- A hollow drive shaft that runs the length of a robot's forearm, between two other shafts on the same axis.
- Datum: its rear end, against a shoulder in a gear wheel. The wheel's bore is 38 mm and 38 mm deep, with a key 8 × 5 × 32 mm between 4 and 36 mm.
- Front: a bevel pinion with an internal spline, module 1, 35 teeth, from 819 to 854 mm. The pinion must pull off forwards with the wrist, and the shaft must be free to grow with heat.
- Inside it turns a 19.7 mm shaft; outside it, a tube of 41.3 mm bore.
- Torque 41 N·m at peak; speed up to 1,790 rpm.
- Closed space, with gear grease at the front end.
- Yearly need: 400.

Between a 19.7 mm shaft and a 41.3 mm bore, drawn tube of 38.1 × 25.4 mm leaves 2.85 mm of air inside and 1.6 mm outside. Used as drawn over most of its length, it needs grinding only at the rear seat. 42CrMo4 comes heat-treated, so nothing is hardened after cutting.

The rear 42 mm is ground to 38.03 mm, a shrink fit in the wheel. The flat form of key needs a seat only 3 mm deep, and 3.3 mm of wall remains under it.

At the front, a 26 mm long hobbed spline slides in the pinion. A 32.4 mm neck behind it lets the hob run out, and a cone on the end finds the hub. The neck is the weakest section, with 10 MPa of shear at 41 N·m.

Over 849 mm the first bending speed is about 7,700 rpm, four times the running speed, so no bearing is needed in the middle.

CAD program (FreeCAD, mm):

```python
"""Middle shaft."""

import math
import FreeCAD as App
import Part
from FreeCAD import Vector

EDGE = 0.5  # chamfer on turned ends
SHRINK = 0.03  # interference of the gear wheel on the tube; the wheel goes on bare at 170 C
KEY_LARGE = (8, 5, 32, 3)  # DIN 6885 A: width, height, length, seat (its depth in the shaft)
MIDDLE_SPLINE = (1, 35, 1021, 1047)  # module, teeth, start, end
SPLINE_NECK = 12
SPLINE_NOSE = 2.3
BACKLASH = 0.1  # off each gear's teeth
AXIS = Vector(0, 0, 1)


def turned(profile):
    """Revolves a profile of (r, level) about the z axis."""
    points = [Vector(0, -r, level) for r, level in profile]
    section = Part.Face(Part.makePolygon(points + points[:1]))
    return section.revolve(Vector(0, 0, 0), AXIS, 360)


def keyseat(d, key, level):
    """The seat of a key on the +x side of a shaft along z."""
    width, height, length, seat = key
    x, r = d / 2 - seat, width / 2
    low, high = level - length / 2, level + length / 2
    slot = Part.Wire([
        Part.LineSegment(Vector(x, r, low + r), Vector(x, r, high - r)).toShape(),
        Part.Arc(Vector(x, r, high - r), Vector(x, 0, high), Vector(x, -r, high - r)).toShape(),
        Part.LineSegment(Vector(x, -r, high - r), Vector(x, -r, low + r)).toShape(),
        Part.Arc(Vector(x, -r, low + r), Vector(x, 0, low), Vector(x, r, low + r)).toShape(),
    ])
    return Part.Face(slot).extrude(Vector(height, 0, 0))


def half_tooth(module, teeth, r, backlash):
    """Half the angle of a 20 degree involute tooth at radius r."""
    pitch, pressure = module * teeth / 2, math.radians(20)
    here = math.acos(min(1, pitch * math.cos(pressure) / r))
    return (math.pi * module / 2 - backlash) / (2 * pitch) + math.tan(pressure) - pressure - math.tan(here) + here


def hob(blank, m, teeth, start, end):
    """Cuts the teeth, one of them on +x."""
    pitch, gap = m * teeth / 2, math.pi / teeth
    radii = (pitch - m, pitch, pitch + 1.15 * m)

    def flank(r, k, less=0.0):
        a = gap + k * (gap - half_tooth(m, teeth, r, BACKLASH) - less / r)
        return Vector(r * math.cos(a), r * math.sin(a), start - 0.5)

    left, right = ([flank(r, k) for r in radii] for k in (1, -1))
    root = [flank(pitch - 1.25 * m, k, 0.16 * m) for k in (-1, 1)]
    space = Part.Face(Part.Wire([
        Part.Arc(*left).toShape(),
        Part.LineSegment(left[2], right[2]).toShape(),
        Part.Arc(*right[::-1]).toShape(),
        *Part.makePolygon([right[0], *root, left[0]]).Edges,
    ]))
    cutter = space.extrude(Vector(0, 0, end - start + 1))
    return blank.cut([cutter.rotated(Vector(0, 0, 0), AXIS, k * 360 / teeth) for k in range(teeth)])


# the steps, the key and the spline lie along the forearm, the shaft starts at z = 0
start = 198
bore = 25.4
seat_d, seat_end = 38 + SHRINK, 240 - start
d = 38.1
module, teeth = MIDDLE_SPLINE[:2]
spline_start, spline_end = MIDDLE_SPLINE[2] - start, MIDDLE_SPLINE[3] - start
neck_start = spline_start - SPLINE_NECK
r = module * (teeth + 2) / 2

# With the neck, and the blank of its spline, which ends in a 60 degree cone.
tube = turned([
    (bore / 2, 0),
    (seat_d / 2 - EDGE, 0),
    (seat_d / 2, EDGE),
    (seat_d / 2, seat_end),
    (d / 2, seat_end),
    (d / 2, neck_start),
    (r - SPLINE_NOSE, neck_start),
    (r - SPLINE_NOSE, spline_start),
    (r, spline_start),
    (r, spline_end - SPLINE_NOSE / math.tan(math.radians(30))),
    (r - SPLINE_NOSE, spline_end),
    (bore / 2, spline_end),
])
tube = tube.cut(keyseat(round(seat_d), KEY_LARGE, 218 - start))
tube = hob(tube, module, teeth, spline_start, spline_end)

result = tube
Part.show(result)
```
